The upper end of a lift unit needs one part that steadies the ball screw, hangs the unit from its height screw and stops the carriage. Datum: the ball screw's axis; y points back.

- It sits on the top edge of a steel slide, y −100.5 to −84.6. The slide offers M6 threads at x ±14 and ±40, and 6 mm dowels at ±27, all on y −92.5.
- Ball bearing 6004, 42 by 12 mm, enters from below and must float axially.
- A bronze nut with a 38 mm body enters from below at y −64.5, with M6 screws at ±26. It carries 0.75 kN.
- Two M6 buffers hang at x ±45, y −36.5, and together push up with 4 kN.
- A vertical tie bar meets the rear at y 52, with M5 screws at ±11.
- 60 a year.

All these loads meet in one horizontal plate, supported by the slide in front and the tie bar behind. It is S235, 104 by 152 mm and 15.88 mm thick. The laser cuts the outline; the mill bores the seats, so bearing and nut keep their distance from the dowels.

The bearing's seat is 13.5 mm deep for a 12 mm bearing, which leaves it room to float. Above it a 36 mm bore keeps a shoulder. Two M6 threads beside the seat take washers that hold the bearing in. The nut's 38 mm bore goes right through.

With 4 kN on the buffers, the tie bar takes 4 × 56 / 144.5 = 1.55 kN. At the bearing seat, the weakest section, that gives about 40 MPa.

The slide's screws are countersunk from above, so the top stays flush below the column's bridge. The plate is blackened.

The model, in FreeCAD:

```python
"""Top plate."""

import FreeCAD as App
import Part
from FreeCAD import Vector
from math import radians, tan

P10 = 9.53
P16 = 15.88
PITCH = {3: 0.5, 4: 0.7, 5: 0.8, 6: 1, 8: 1.25, 10: 1.5, 12: 1.75, 16: 2}
CLEAR = {3: 3.4, 4: 4.5, 5: 5.5, 6: 6.6, 8: 9, 10: 11}
LEAD_IN = 0.5
DOWEL_SLIP = 6.03


def grid(us, vs):
    return [(u, v) for u in us for v in vs]


def pair(half, middle=0):
    return (middle - half, middle + half)


COL_Y = 320
SLIDE_Y = COL_Y + P10
SCREW_Y = 430
UNIT_W = 104
UNIT_BACK = 52
BUFFERS = grid(pair(45), [-36.5])
TIE_SCREWS = pair(11)
TOP_SCREWS, TOP_DOWELS = (-40, -14, 14, 40), pair(27)
FLOAT_OD = 42
FLOAT_W = 12
FLOAT_SCREWS = grid(pair(26), [0])  # their washers keep the sealed floating bearing in its seat
HEIGHT_Y = 365.5
HEIGHT_NUT_D = 38
HEIGHT_NUT_SCREWS = grid(pair(26), [0])


# Each place is a point on the surface and the direction into the plate.
def top(z, points):
    return [(Vector(x, y, z), Vector(0, 0, -1)) for x, y in points]


def under(z, points):
    return [(Vector(x, y, z), Vector(0, 0, 1)) for x, y in points]


def back(y, points):
    return [(Vector(x, y, z), Vector(0, -1, 0)) for x, z in points]


def shifted(points, by):
    return [(u + by[0], v + by[1]) for u, v in points]


def bore(places, d, depth):
    return [Part.makeCylinder(d / 2, depth, p, into) for p, into in places]


def seat(places, d, depth):
    """A bore that fits, with its lead-in."""
    return bore(places, d, depth) + [
        Part.makeCone(d / 2 + LEAD_IN, d / 2, LEAD_IN, p, into) for p, into in places
    ]


def clear(places, m, depth):
    return bore(places, CLEAR[m], depth)


def tap(places, m, depth):
    return bore(places, m, depth)


def drilled(places, d, depth):
    """A blind hole that ends in the drill's point."""
    return bore(places, d, depth) + [
        Part.makeCone(d / 2, 0, d / 2 / tan(radians(59)), p + into * depth, into)
        for p, into in places
    ]


def blind(places, m, depth):
    """A blind thread, over a core hole that goes three pitches further."""
    core = round(m - PITCH[m] + 0.01, 1)
    return bore(places, m, depth) + drilled(places, core, depth + 3 * PITCH[m])


def sunk(places, m, depth):
    """For ISO 10642 heads."""
    return clear(places, m, depth) + [
        Part.makeCone(1.12 * m, m / 2, 0.62 * m, p, into) for p, into in places
    ]


reach, nut = SLIDE_Y - SCREW_Y, (0, HEIGHT_Y - SCREW_Y)
front = reach + 0.3
part = Part.makeBox(UNIT_W, UNIT_BACK - front, P16, Vector(-UNIT_W / 2, front, 0))

holes = seat(under(0, [(0, 0)]), FLOAT_OD, FLOAT_W + 1.5)
holes += bore(under(0, [(0, 0)]), FLOAT_OD - 6, P16)
holes += seat(under(0, [nut]), HEIGHT_NUT_D, P16)
holes += tap(under(0, shifted(HEIGHT_NUT_SCREWS, nut) + BUFFERS + FLOAT_SCREWS), 6, P16)
holes += seat(under(0, grid(TOP_DOWELS, [reach + P16 / 2])), DOWEL_SLIP, P16)
holes += sunk(top(P16, grid(TOP_SCREWS, [reach + P16 / 2])), 6, P16)
holes += blind(back(UNIT_BACK, grid(TIE_SCREWS, [P16 / 2])), 5, 12)
for hole in holes:
    part = part.cut(hole)

result = part.removeSplitter()
Part.show(result)
```
